Hold the mower's battery down in its tray. The battery weighs 6 kg and is 280 mm long, 108 mm wide and 110 mm high. It stands on the tray's flat floor, which already stops it from sliding along its width; your part must stop it lengthwise and upward.

From the battery's centre, the floor has M6 bolt holes at 162 mm to each end. A switch begins 210 mm from the centre. Thick leads leave one end of the battery 34 mm behind its centreline, so keep within 28 mm of that line. Two soft pads, 30 mm square and 3 mm thick, are stuck on top, 115 mm each side of centre; they should end up squeezed to 2 mm.

Design for a jolt of 3 g in any direction. Dealers take the battery out with hand tools. 600 a year.

A hat-shaped strap over the battery's length does both jobs: its uprights stop the ends and its top presses on the pads. Two bolts release it.

Inside it is 280.8 mm long, 0.4 mm clear at each end. It is 112 mm high, so bolting the feet down squeezes the 3 mm pads to 2 mm. The clamping is set by the shape and not by the fitter's torque.

At 3 g upward the battery pushes with 177 N, 88 N at each pad. The pads sit 25 mm from the uprights, so the top bends with 2.2 N m. A strip 36 mm wide and 2 mm thick then sees about 94 MPa, half the yield of 5052-H32.

That width also leaves the leads free. The feet end 174 mm from the centre, short of the switch, with 6.6 mm holes. Laser and brake make it with four bends and no tool of its own.

CAD program (CadQuery, mm):

```python
"""Battery strap."""

import cadquery as cq

BATTERY = (280, 108, 110)
BATTERY_PLAY = 0.4
HOLD_DOWN_X = 162
GASKET_SET = 2
SIDES = (1, -1)

x, h, foot = BATTERY[0] / 2 + BATTERY_PLAY, BATTERY[2] + GASKET_SET, HOLD_DOWN_X + 12
t = 2  # sheet thickness
r = 2  # inside bend radius

inside = [(-foot, 0), (-x, 0), (-x, h), (x, h), (x, 0), (foot, 0)]
outside = [(foot, t), (x + t, t), (x + t, h + t), (-x - t, h + t), (-x - t, t), (-foot, t)]

result = (
    cq.Workplane("XZ")
    .polyline(inside + outside)
    .close()
    .extrude(18, both=True)
    # inside of the bends, then outside
    .edges("|Y and (not (<Z or >Z or <X or >X))")
    .fillet(r)
    .edges("|Y and (<Z or >Z) and (not (<X or >X))")
    .fillet(r + t)
    # hold-down holes in the feet
    .copyWorkplane(cq.Workplane("XY", origin=(0, 0, t)))
    .pushPoints([(s * HOLD_DOWN_X, 0) for s in SIDES])
    .hole(6.6)
)
```
